Two of these plates face each other to form the inner link of a bicycle chain, and sprocket teeth enter between them. Take the face towards the teeth as datum: the opposite plate's face is never closer than 2.18 mm, and the next plate outward lies 0.85 mm behind. Pins of 3.60 mm pass through at ±6.35 mm from the middle and turn in the plate by up to 33° under load, with 0.1 mm of play. Around each pin, between the two plates, sits a loose roller with a 5.2 mm bore and 0.3 mm edge radii, which the plates must carry. Oil has to reach the pin from between them. The plate takes 1,250 N in use and 4,000 N without breaking, outdoors; 114 million are made a year.

The plate has to be both side plate and bearing, so I draw the bearing out of the plate itself: two barrels, 5.0 mm outside with a 3.7 mm bore. The roller runs on the outside with 0.2 mm of play, the pin inside with 0.1 mm.

The barrels are 1.0 mm high. Two of them in 2.18 mm never meet, and oil gets in through the gap. This also stays under 1.5 times the 0.75 mm strip, which can be formed. The 0.3 mm radius at the mouth suits the draw, and the 0.2 mm root radius clears the roller's edge.

Spheroidised C45 flows into the barrels, then is hardened and tempered; the bores are sized and the plate nickel plated. Bearing pressure is 1,250/(3.6 × 1.45) = 240 MPa. Beside the bore the flat plate alone has 3.4 mm², or 1,180 MPa at 4,000 N. C45 at its usual quenched and tempered 700–850 MPa would not do, so these plates are tempered to 42–45 HRC, at least 1,300 MPa, and baked after plating against hydrogen embrittlement.

A bevel 0.4 mm wide on the tooth side leads the teeth in.

The part in OpenSCAD (millimetres):

```openscad
/*
Inner plate.

Z = 0 is the plate's back. The face towards the teeth, the brief's datum,
is at Z = PLATE_T, and the barrels rise from it towards +Z.
*/

$fn = 96;

PITCH = 12.7;
PLATE_T = 0.75; // precision strip, +-0.015
EYE_D = 8.4;
WAIST_R = 10;
BEVEL_DEPTH = 0.3 * PLATE_T;
EYES = [[-PITCH / 2, 0], [PITCH / 2, 0]];
INNER_BEVEL = 0.4; // leads the teeth in
BARREL_D = 5;
BARREL_BORE = 3.7;
BARREL_H = 1; // facing barrels never meet, so oil reaches the pin
BARREL_MOUTH_R = 0.3;
BARREL_ROOT_R = 0.2;

eps = 0.01;

// From a plate's middle to the centre of its waist's arc.
function waist_y(waist_r) = sqrt(pow(waist_r + EYE_D / 2, 2) - pow(PITCH / 2, 2));

// Quarter arc that narrows from radius r + fillet at height z to radius r.
function flare(r, fillet, z) = [
    for (a = [270 : -7.5 : 180])
        [r + fillet + fillet * cos(a), z + fillet + fillet * sin(a)]
];

module eye(bevel) {
    r = EYE_D / 2;
    rotate_extrude()
        polygon([
            [0, 0],
            [r, 0],
            [r, PLATE_T - BEVEL_DEPTH],
            [r - bevel, PLATE_T],
            [0, PLATE_T]
        ]);
}

module waist_cutter(waist_r, bevel) {
    rotate_extrude($fn = 360)
        polygon([
            [0, -eps],
            [waist_r, -eps],
            [waist_r, PLATE_T - BEVEL_DEPTH],
            [waist_r + bevel, PLATE_T],
            [waist_r + bevel, PLATE_T + eps],
            [0, PLATE_T + eps]
        ]);
}

module bevelled_plate(waist_r, bevel) {
    y = waist_y(waist_r);

    for (p = EYES)
        translate(p) eye(bevel);

    // the waist's arcs run into the eyes on the lines between their centres
    difference() {
        linear_extrude(PLATE_T)
            polygon([[PITCH / 2, 0], [0, y], [-PITCH / 2, 0], [0, -y]]);
        for (side = [-1, 1])
            translate([0, side * y]) waist_cutter(waist_r, bevel);
    }
}

module barrel() {
    r = BARREL_D / 2;
    rotate_extrude()
        polygon(concat(
            [[0, PLATE_T / 2], [r + BARREL_ROOT_R, PLATE_T / 2]],
            flare(r, BARREL_ROOT_R, PLATE_T),
            [[r, PLATE_T + BARREL_H], [0, PLATE_T + BARREL_H]]
        ));
}

module bore() {
    r = BARREL_BORE / 2;
    top = PLATE_T + BARREL_H + eps;
    rotate_extrude()
        polygon(concat(
            [[0, -eps], [r + BARREL_MOUTH_R, -eps]],
            flare(r, BARREL_MOUTH_R, 0),
            [[r, top], [0, top]]
        ));
}

difference() {
    union() {
        bevelled_plate(WAIST_R, INNER_BEVEL);
        for (p = EYES)
            translate(p) barrel();
    }
    for (p = EYES)
        translate(p) bore();
}
```
